A rack of 1,000 kg will sit on this piece, the top of a low transport robot. Heights are from the plane it rests on; x runs along the robot from its middle.

Underneath:
- a steel ring, 414 mm across with a 222 mm bore, cut to flats 378 mm apart in x and y and notched clear of the lift screws, with eight M8 threads on a 350 mm circle (the first on x) and four 8 mm pins at (±165, ±100), standing 8 mm up;
- two beams at y = ±275, ending at x = ±350;
- four lift screws, 25 mm thick, at (±120, ±160), whose ends stand 8 mm above the plane when lowered.

The rack presses by two bars across the robot, at x = ±480, with up to 6.8 kN on one. A camera looks up through the middle. Racks slide over it, so it may be 20 mm thick at most, with nothing standing out. The bumpers must touch first; they measure 1,120 × 781 mm, with ends bowed to R1,000. The whole robot is short of mass. 400 a year.

The bars stand 130 mm beyond the beams, so 6.8 kN bends the plate by 884 N m. In 15 mm aluminium, 774 mm wide, that is 30 MPa averaged over the width. It is higher over the two beam ends, but 6061-T6 bears about nine times the average. The plate weighs about 31 kg; in steel of this thickness it would be 91.

It is milled from plate. The outline is 1,106 × 774 mm with ends bowed to R950, inside the bumpers all round. The top edge is rounded to 5 mm, so a rack that touches it slides on.

The lift screws need room: pockets 32 mm wide and 10 deep in the underside leave 2 mm over their ends and 5 mm of plate above.

Eight M8 screws are countersunk, so nothing stands out. The pins back them up against sideways forces; their holes are 8.2 mm, so the deck goes on by hand. The 220 mm opening gives the camera its view.

The part in CadQuery (millimetres):

```python
"""Deck."""

import math
import cadquery as cq

DECK_X, DECK_Y, DECK_END_R, DECK_CORNER_R, DECK_T, DECK_OPENING = 553, 387, 950, 100, 15, 220
DECK_EDGE_R, DECK_UNDER_R, OPENING_EDGE_R = 5, 3, 2
DECK_SCREW_CIRCLE, DECK_DOWEL_X, DECK_DOWEL_Y = 350, 165, 100
DOWEL_SLIP = 8.2
SCREW_X = 120
SCREW_Y = 160
SCREW_POCKET = (32, 10)  # width and depth, in the deck's underside, over the lift screws' ends
CLEAR = {3: 3.4, 4: 4.5, 5: 5.5, 6: 6.6, 8: 9, 10: 11, 12: 13.5}


def corners(x, y):
    return [(x, y), (-x, y), (-x, -y), (x, -y)]


SCREWS = corners(SCREW_X, SCREW_Y)
DECK_DOWELS = corners(DECK_DOWEL_X, DECK_DOWEL_Y)


def plan(half_x, half_y, end_r):
    """Straight sides and bowed ends."""
    x = half_x - end_r + math.sqrt(end_r**2 - half_y**2)
    return (
        cq.Workplane("XY")
        .moveTo(x, -half_y)
        .threePointArc((half_x, 0), (x, half_y))
        .lineTo(-x, half_y)
        .threePointArc((-half_x, 0), (-x, -half_y))
        .close()
    )


p = plan(DECK_X, DECK_Y, DECK_END_R).extrude(DECK_T).edges("|Z").fillet(DECK_CORNER_R)
p = p.faces(">Z").edges().fillet(DECK_EDGE_R)
p = p.faces("<Z").edges().fillet(DECK_UNDER_R)

p = p.faces(">Z").workplane(origin=(0, 0, DECK_T)).hole(DECK_OPENING)
p = p.faces(">Z").edges(cq.selectors.NearestToPointSelector((0, 0, DECK_T))).fillet(OPENING_EDGE_R)

p = p.faces(">Z").workplane(origin=(0, 0, DECK_T)).pushPoints(DECK_DOWELS).hole(DOWEL_SLIP)
p = (
    p.faces(">Z")
    .workplane(origin=(0, 0, DECK_T))
    .polarArray(DECK_SCREW_CIRCLE / 2, 0, 360, 8)
    .cskHole(CLEAR[8], 2 * 1.12 * 8, 90)
)
p = p.faces("<Z").workplane(origin=(0, 0, 0)).pushPoints(SCREWS).hole(*SCREW_POCKET)

result = p
```
